A flat electric heater strip lies on the wall of an oven chamber and needs an insulating cover on its outer face. Measured from the strip's centre, the live ribbon covers x 12 to 42 on both sides, and reaches from y −272 to about 262; at y −270 it crosses the middle. It runs at up to 365 °C and 220 V. An earthed metal channel presses on the cover from outside. M5 studs pass through at y −190, 0 and 190, and two 2 mm terminal pins at x ±4, y 260, where a 14 mm ceramic sleeve stands on the cover. The bay for strip and channel is 110 wide. The wall grows by up to 1 mm between the middle stud and an outer one. 1,800 covers are needed a year.

The cover has to insulate at 365 °C under steady clamping and still let heat through. Mica sheet does this at 1 mm thickness. At 1,800 a year a steel-rule die pays, and it cuts outline and holes in one stroke.

The sheet is 92 × 570. It reaches 4 mm past the ribbon at the sides and 13 mm past it at the far end, so the live edge stays away from the earthed channel. It also leaves 9 mm free on each side of the bay.

The stud holes are 9 mm. They leave 2 mm round each stud, twice the 1 mm of growth, and still keep over 7 mm to the ribbon. The pin holes are 3 mm, small enough for the sleeve to cover them both. The corners are rounded to 2 mm.

CAD program (OpenSCAD, mm):

```openscad
// Deck heater cover.

$fn = 96;

STUD_HOLE = 9;
// the mica sheet: width, thickness, corner radius
HEATER_W = 92;
MICA_T = 1;
MICA_CORNER = 2;
DECK_HEATER = [570, 3];
LEAD_IN = 25;
TAIL_D = 2;
TAIL_X = 4;

eps = 0.01;

module holes(d, starts, depth) {
    for (p = starts)
        translate([p[0], p[1], -eps])
            cylinder(d = d, h = depth + 2 * eps);
}

module plate(w, h, t, radius = 2) {
    linear_extrude(t)
        offset(r = radius)
            square([w - 2 * radius, h - 2 * radius], center = true);
}

function stud_row(heater) =
    let (length = heater[0], count = heater[1])
    [for (k = [0 : count - 1]) [0, (k - (count - 1) / 2) * length / count]];

function lead(heater) = heater[0] / 2 - LEAD_IN;

function tails(heater) = [for (s = [-1, 1]) [s * TAIL_X, lead(heater)]];

heater = DECK_HEATER;

difference() {
    plate(HEATER_W, heater[0], MICA_T, MICA_CORNER);
    holes(STUD_HOLE, stud_row(heater), MICA_T);
    holes(TAIL_D + 1, tails(heater), MICA_T);
}
```
